Please design the link that joins two swinging bars to the saddle on a finger's middle phalanx, in a hand exoskeleton.

It has three pivots in a straight line, all on 2 mm pins. Counting from the saddle's pivot at 0, the bars connect at 16 and 25 mm. The saddle takes the link in a 2.8 mm slot. Both bars are flat, 2.5 mm thick and 4 mm wide with round ends, and they lie in one plane with that slot. They must turn freely.

The worst load comes when the finger's joint is stiff: 24 N at the saddle's pivot, square to the link. Neighbouring fingers work 20 mm away. It is used indoors and wiped down. 400 a year.

All three neighbours lie in one plane, so the link has to be a blade at one end and a fork at the other. That rules out plain sheet; I mill it from 7075, 6 mm thick and 4 mm wide, and hard anodise it because the saddle's pin turns in its bare hole.

The first 7.5 mm are thinned to 2.5 mm to enter the saddle. From 10 mm to the far end runs one open slot, 2.8 mm wide, which takes both bars. It starts 6 mm before the middle pivot, clear of the bar's round end. The 2.5 mm left solid in between ties the two cheeks together.

The weakest section is at the middle pivot. There 24 N x 16 mm = 0.38 N m bends two cheeks of 1.6 mm, less the pin hole: 7.5 mm³, so about 51 MPa. 7075 carries that easily at this small width.

The model, in FreeCAD:

```python
"""Outer coupler."""

import FreeCAD as App
import Part
from FreeCAD import Vector

BAR_W = 4
BLADE_T = 2.5
SLOT_W = 2.8
OUTER_T = 6
FORK_DEPTH = 6
PIN_D = 2
OUTER_GAP = 9
OUTER_DROP_L = 16


def bar_outline(length):
    r = BAR_W / 2
    outline = [
        Part.LineSegment(Vector(0, -r, 0), Vector(length, -r, 0)),
        Part.Arc(Vector(length, -r, 0), Vector(length + r, 0, 0), Vector(length, r, 0)),
        Part.LineSegment(Vector(length, r, 0), Vector(0, r, 0)),
        Part.Arc(Vector(0, r, 0), Vector(-r, 0, 0), Vector(0, -r, 0)),
    ]
    return Part.Face(Part.Wire([curve.toShape() for curve in outline]))


OUTER_HOLES = (0, OUTER_DROP_L, OUTER_DROP_L + OUTER_GAP)
OUTER_BLADE = 7.5
OUTER_SLOTS = [(OUTER_DROP_L - FORK_DEPTH, OUTER_DROP_L + OUTER_GAP + BAR_W, SLOT_W)]
length = OUTER_DROP_L + OUTER_GAP
thickness = OUTER_T
holes = OUTER_HOLES
slots = OUTER_SLOTS
blade = OUTER_BLADE

part = bar_outline(length).extrude(Vector(0, 0, thickness))
part.translate(Vector(0, 0, -thickness / 2))
for x in holes:
    part = part.cut(Part.makeCylinder(PIN_D / 2, thickness + 2, Vector(x, 0, -thickness / 2 - 1)))
for start, end, width in slots:
    part = part.cut(Part.makeBox(end - start, 2 * BAR_W, width, Vector(start, -BAR_W, -width / 2)))
if blade:
    for z in (-BLADE_T / 2 - thickness, BLADE_T / 2):
        part = part.cut(Part.makeBox(length, 2 * BAR_W, thickness, Vector(blade - length, -BAR_W, z)))

result = part.removeSplitter()
Part.show(result)
```
